The inboard half of a drone arm's folding joint, locked by hand. Datum: centre of the joint's face; x outboard, z up.

- A carbon tube, 35 x 31 mm, comes from inboard and ends at x = -14. It has 3.1 mm holes above and below at x = -52.
- The outboard half swings 116° on an upright 8 mm pin at (0, 32). Its tongue there is 17.8 mm thick.
- That half has an open groove along x, 22.08 mm wide and 37.5 long, with its floor at y = -10.5. A sleeve screwed over it has a cone that narrows from 44 mm at x = 28 to 42 mm at x = 34.
- Locked, the joint carries 159 N upward, 450 mm outboard.
- Leads in a 12 mm sleeve run along the axis, and bend at the joint's face when the arm folds. A nylon liner with a 2 mm wall is bonded into their passage and covers its edges.
- A clip sits on a flank at y = -22, with M3 screws at x = -7, z = ±12.
- Spray mist. Keep it light. 720 a year.

The moment is 159 N x 450 mm = 72 N m, and the groove invites a finger to carry it. Mine is 22 mm wide and 34 mm long, and fills the space between the groove's floor and a 44 mm circle. Its root has a modulus of about 760 mm³, so the stress is 94 MPa. That suits 7075-T6, milled in one piece so that finger and ears stay in line. The last 6 mm taper to 42 mm to meet the cone.

Two 12 mm ears hold the pin, with an 18 mm gap for the tongue.

The tube is bonded 48 mm deep in a 35.2 mm socket. A 39 mm barrel round it leaves a 1.9 mm wall, enough for two short M3 bolts whose tips enter the tube's holes. The lead passage keeps the tube's 31 mm bore, but is flattened 9.5 mm from the axis, so that solid metal backs the finger. The clip's threads are 7 mm deep.

Spray mist pits bare 7075, so the part is anodised. Glass beads in the tube's epoxy keep the carbon off the aluminium, which would otherwise corrode beside it.

The model, in build123d:

```python
"""Fold inner."""

from build123d import *

TUBE_BORE = 31
LEAD_IN = 0.5
PITCH = {3: 0.5, 4: 0.7, 5: 0.8, 6: 1, 12: 1.5}
CORE = {3: 2.5, 4: 3.3, 5: 4.2, 6: 5, 12: 10.5}  # tap drills
FOLD_D = 42
FOLD_BACK, FOLD_BLOCK, FOLD_NOSE, SOCKET_DEPTH, SOCKET_D = 62, 16, 88, 48, 35.2
COLLAR_D, COLLAR_L = 39, 38
PIN_Y = 32
PIN_D = 8
EAR_R = 8
EAR_HEEL = 5
TONGUE_T = 18
FINGER_Y, FINGER_L, FINGER_W, FINGER_D, FINGER_TAPER = 10.8, 34, 22, 44, 6
GROOVE_Y = FINGER_Y - 0.3
SLEEVE_X = 22
SLEEVE_L = 39
SLEEVE_TRAVEL = 14
TUBE_BOLT_XS = (10 - FOLD_BACK, SLEEVE_X + SLEEVE_L + SLEEVE_TRAVEL + 5.5 / 2)
WAY_FLAT, WAY_CORNER, WAY_LS = GROOVE_Y - 1, 8.5, (FOLD_BACK - SOCKET_DEPTH, FOLD_NOSE - SOCKET_DEPTH)
CLIP_X = -7
CLIP_SCREWS = 24
CUT = Mode.SUBTRACT
ALONG_X, ALONG_Y = Plane.YZ, Plane.ZX  # sketches in (y, z) and in (z, x)


def barrel(d, start, end, spots=((0, 0),), plane=Plane.XY, mode=Mode.ADD):
    """Round bosses from start to end along the plane's normal."""
    with BuildSketch(plane.offset(start)) as sketch:
        with Locations(*spots):
            Circle(d / 2)
    extrude(sketch.sketch, amount=end - start, mode=mode)


def hole(d, start, end, spots=((0, 0),), plane=Plane.XY):
    barrel(d, start, end, spots, plane, CUT)


def tapped(size, mouth, bottom, spots=((0, 0),), plane=Plane.XY):
    """Blind threads; the core hole runs two pitches further."""
    hole(size, mouth, bottom, spots, plane)
    hole(CORE[size], mouth, bottom + (2 if bottom > mouth else -2) * PITCH[size], spots, plane)


def slab(w, h, start, end, spots=((0, 0),), r=0, plane=Plane.XY, mode=Mode.ADD):
    """Rectangular bosses with corners of radius r."""
    with BuildSketch(plane.offset(start)) as sketch:
        with Locations(*spots):
            if 2 * r == min(w, h):
                SlotOverall(max(w, h), min(w, h), rotation=90 * (h > w))
            elif r:
                RectangleRounded(w, h, r)
            else:
                Rectangle(w, h)
    extrude(sketch.sketch, amount=end - start, mode=mode)


def turned(profile, plane=Plane.XY, mode=Mode.ADD):
    """A profile of (diameter, height) points, revolved about the plane's normal."""
    with BuildSketch(Plane(plane.origin, plane.x_dir, -plane.y_dir)) as sketch:
        with BuildLine():
            Polyline(*[(d / 2, z) for d, z in profile], close=True)
        make_face()
    revolve(sketch.sketch, Axis(plane.origin, plane.z_dir), mode=mode)


def pair(pitch, y=0):
    return [(-pitch / 2, y), (pitch / 2, y)]


def near(vertices, *points):
    return [min(vertices, key=lambda v: (Vector(v.X, v.Y) - Vector(p)).length) for p in points]


def tube_socket(mouth, way, core=0):
    """The bonded seat of a tube with its lead-in, and its floor as far in as the diameter core."""
    return [(SOCKET_D + 2 * LEAD_IN, mouth), (SOCKET_D, mouth + way * LEAD_IN), (SOCKET_D, mouth + way * SOCKET_DEPTH), (core, mouth + way * SOCKET_DEPTH)]


def way_section(less=0):
    """The cable way through a fold; its flat lies toward the sketch's -X, which is -Y on the part."""
    with BuildSketch(mode=Mode.PRIVATE) as section:
        Circle(TUBE_BORE / 2 - less)
        split(bisect_by=Plane.YZ.offset(less - WAY_FLAT))
        fillet(section.vertices().group_by(Axis.X)[0], WAY_CORNER - less)
    return section.sketch


def knuckle(back, way, height):
    """An ear round the pin: its root runs back behind the joint's face, its heel stands over that face."""
    tip, heel = PIN_Y + EAR_R, PIN_Y - EAR_R
    with BuildSketch(Plane.XY.offset(-height / 2)) as plan:
        Polygon((0, 0), (0, heel), (way * EAR_R, heel), (way * EAR_R, tip), (-way * back, tip), (-way * back, 0), align=None)
        fillet(near(plan.vertices(), (way * EAR_R, tip), *[(-back, tip)] * (way > 0)), EAR_R)
        fillet(near(plan.vertices(), (way * EAR_R, heel)), EAR_HEEL)
    extrude(plan.sketch, amount=height, dir=(0, 0, 1))


INNER_BARREL = [(COLLAR_D - 1, -FOLD_BACK), (COLLAR_D, LEAD_IN - FOLD_BACK), (COLLAR_D, COLLAR_L - FOLD_BACK), (FOLD_D, COLLAR_L - FOLD_BACK), (FOLD_D, -FOLD_BLOCK)]

with BuildPart() as half:
    turned([(0, -FOLD_BACK), *INNER_BARREL, (0, -FOLD_BLOCK)], ALONG_X)
    slab(FINGER_D, FOLD_D, -FOLD_BLOCK, 0, r=6, plane=ALONG_X)
    knuckle(FOLD_BLOCK, 1, FOLD_D)
    slab(60, 40, -TONGUE_T / 2, TONGUE_T / 2, [(0, FOLD_D / 2 + 20)], mode=CUT)
    with BuildSketch(ALONG_X):  # the finger; the sleeve wedges on its tapered tip
        Circle(FINGER_D / 2)
        with Locations((-FINGER_Y - 10, 0)):
            RectangleRounded(20, FINGER_W, 1, mode=Mode.INTERSECT)
    extrude(amount=FINGER_L)
    turned([(FINGER_D, FINGER_L - FINGER_TAPER), (FOLD_D, FINGER_L), (FINGER_D, FINGER_L)], ALONG_X, CUT)
    turned([(0, -FOLD_BACK), *tube_socket(-FOLD_BACK, 1)], ALONG_X, CUT)
    extrude(ALONG_X * way_section(), amount=WAY_LS[0], dir=(-1, 0, 0), mode=CUT)
    hole(PIN_D, -FOLD_D, FOLD_D, [(0, PIN_Y)])
    hole(3, -FOLD_D, FOLD_D, [(TUBE_BOLT_XS[0], 0)])
    tapped(3, -FINGER_D / 2, 7 - FINGER_D / 2, [(z, CLIP_X) for z, _ in pair(CLIP_SCREWS)], ALONG_Y)

result = half.part
```
